- Spreads heat from a flat layer of condenser tube into air blown along the wire.
- It crosses ten parallel steel tubes of 4.8 mm diameter, 33 mm apart, so the outer two are 297 mm apart on centres. It is joined to every one.
- 25 such wires lie side by side on each face of a layer, 5 mm apart. The layers' centres are 22 mm apart, and air must pass between them.
- The tunnel leaves 420 mm in the wire's direction.
- Warm, dusty, sometimes damp air.
- 150 in each refrigerator: 15 million a year.

At 15 million a year this has to be plain wire, cut to length with no further shaping. I choose drawn round wire of 1.6 mm in low-carbon steel like DC01 (that grade itself is sold only as sheet and strip), which resistance-welds to the steel tubes at each crossing and is painted together with them.

**Diameter.** Heat travels at most 16.5 mm along the wire between two tubes. With steel at 50 W/mK and air at about 22 W/m²K, a 1.6 mm wire still works at about 90% of the effect it would have at tube temperature. Thicker wire would raise that share little: 2 mm reaches about 93%. It would also add a quarter to the surface, but 56% to the steel, so I stay at 1.6 mm. Two faces of wire make a layer 8 mm thick, which leaves 14 mm of open air to the next.

**Length.** It is 321 mm: the 297 mm across the tubes and 12 mm beyond each outer centre. The overhang gives the end welds full metal on both sides and tolerates a wire that is laid slightly off.

CAD program (CadQuery, mm):

```python
"""Condenser wire."""

import cadquery as cq

COND_Y = 75
COND_PITCH = 33
COND_PASSES = 10
COND_WIRE = 1.6
WIRE_END = 12

COND_YS = [COND_Y + COND_PITCH * k for k in range(COND_PASSES)]

result = (
    cq.Workplane(cq.Plane(origin=(0, COND_YS[0] - WIRE_END, 0), xDir=(1, 0, 0), normal=(0, 1, 0)))
    .circle(COND_WIRE / 2)
    .extrude(COND_YS[-1] - COND_YS[0] + 2 * WIRE_END)
)
```
